A servo motor drives a rotary table's worm through one pair of spur gears. This is the gear on the motor's shaft.

Distances are from the motor's flange.

- Mating gear: 36 teeth, module 2, 20° pressure angle, hardened, from 40 to 56 mm. Axes 63 mm apart; the motor slides to set the play.
- The worm turns at three quarters of the motor's speed.
- Shaft: 22 mm in diameter to 55 mm, with a 28 mm shoulder ending at 8 mm. The key is 8 mm wide, from 12 to 52 mm, with its top 14 mm from the axis.
- The motor is fitted with this gear already on it, through a 66 mm bore.
- Torque: 7.7 N m at 2000 rpm, reversing constantly. No play on the shaft.
- The shaft's end has no thread to use.
- Fluid grease. 300 a year.

Three quarters of the speed with a 36-tooth gear gives 27 teeth: 54 mm pitch diameter and 58 mm outside, which passes the 66 mm bore with 4 mm to spare all round.

The teeth lie 40 mm out from the flange, so a long hub, 42 mm in diameter, reaches back to the shaft's shoulder and fixes the position. The hub is smaller than the 49 mm root circle, so the hob can run out over it.

With no thread in the shaft's end, two M6 set screws in the hub hold the gear axially, one on the key and one at 90° to it. The keyway is 8 mm wide and tight on the key, because the drive reverses. About 10 mm of metal remains between it and the tooth roots.

The tooth force is only 7.7 / 0.027 = 285 N on a 16 mm face, so wear decides the material: 16MnCr5, hobbed and case-hardened. The bore is ground afterwards; the teeth are not, which saves cost.

The part in CadQuery (millimetres):

```python
"""Motor pinion. z runs along the shaft, away from the motor; the motor's flange is at z = MOTOR_X = -203."""

from math import acos, cos, degrees, pi, radians, sin, tan
import cadquery as cq

EDGE = 0.5
MODULE = 2
PRESSURE = 20
SPUR_PLAY = 0.08
LEAD = pi * MODULE
CASE_X = -173
PINION_TEETH = 27
GEAR_AT = -163
GEAR_W = 16
PINION_HUB = 42
PINION_SCREWS_AT = -172
PINION_KEYWAY = (8, 14.3)
MOTOR_SHAFT = (22, 55)
ADAPTER_T = 30
MOTOR_X = CASE_X - ADAPTER_T
MOTOR_COLLAR = (28, 8)


def polar(r, angle):
    return r * cos(radians(angle)), r * sin(radians(angle))


def section():
    """The half section of a turned piece."""
    bore, hub, tip = MOTOR_SHAFT[0] / 2, PINION_HUB / 2, MODULE * (PINION_TEETH + 2) / 2
    low, high = MOTOR_X + MOTOR_COLLAR[1], GEAR_AT + GEAR_W
    return cq.Workplane("XZ").polyline([
        (bore + EDGE, low),
        (hub - EDGE, low),
        (hub, low + EDGE),
        (hub, GEAR_AT),
        (tip - EDGE, GEAR_AT),
        (tip, GEAR_AT + EDGE),
        (tip, high - EDGE),
        (tip - EDGE, high),
        (bore + EDGE, high),
        (bore, high - EDGE),
        (bore, low + EDGE),
    ]).close()


def teeth_outline(teeth, play):
    """Involute teeth, the first on +x; the blank sets their tips."""
    pitch = MODULE * teeth / 2
    base, root, tip = pitch * cos(radians(PRESSURE)), pitch - 1.25 * MODULE, pitch + 1.1 * MODULE
    involute = lambda r: tan(acos(min(base / r, 1))) - acos(min(base / r, 1))
    half = lambda r: degrees((LEAD - play) / 4 / pitch + involute(pitch) - involute(r))
    radii = (root + 0.3 * MODULE, pitch, tip)
    foot = half(radii[0]) + degrees(0.15 * MODULE / root)
    outline = cq.Workplane("XY").moveTo(*polar(root, foot - 360 / teeth))
    for k in range(teeth):
        a = 360 * k / teeth
        outline = (
            outline.lineTo(*polar(root, a - foot))
            .lineTo(*polar(radii[0], a - half(radii[0])))
            .threePointArc(polar(pitch, a - half(pitch)), polar(tip, a - half(tip)))
            .lineTo(*polar(tip, a + half(tip)))
            .threePointArc(polar(pitch, a + half(pitch)), polar(radii[0], a + half(radii[0])))
            .lineTo(*polar(root, a + foot))
        )
    return outline.close()


teeth = teeth_outline(PINION_TEETH, SPUR_PLAY).extrude(MOTOR_X)
keyway = cq.Workplane("XY", origin=(0, 0, MOTOR_X)).box(
    PINION_KEYWAY[1], PINION_KEYWAY[0], -MOTOR_X, centered=(False, True, False)
)
spur = section().revolve(360, (0, 0, 0), (0, 1, 0)).intersect(teeth).cut(keyway)

screw_x = (
    cq.Workplane("YZ", origin=(PINION_HUB / 2, 0, PINION_SCREWS_AT))
    .circle(6 / 2)
    .extrude(-PINION_HUB / 3)
)
screw_y = (
    cq.Workplane("XZ", origin=(0, PINION_HUB / 2, PINION_SCREWS_AT))
    .circle(6 / 2)
    .extrude(PINION_HUB / 3)
)
pinion = spur.cut(screw_x).cut(screw_y)

result = pinion
```
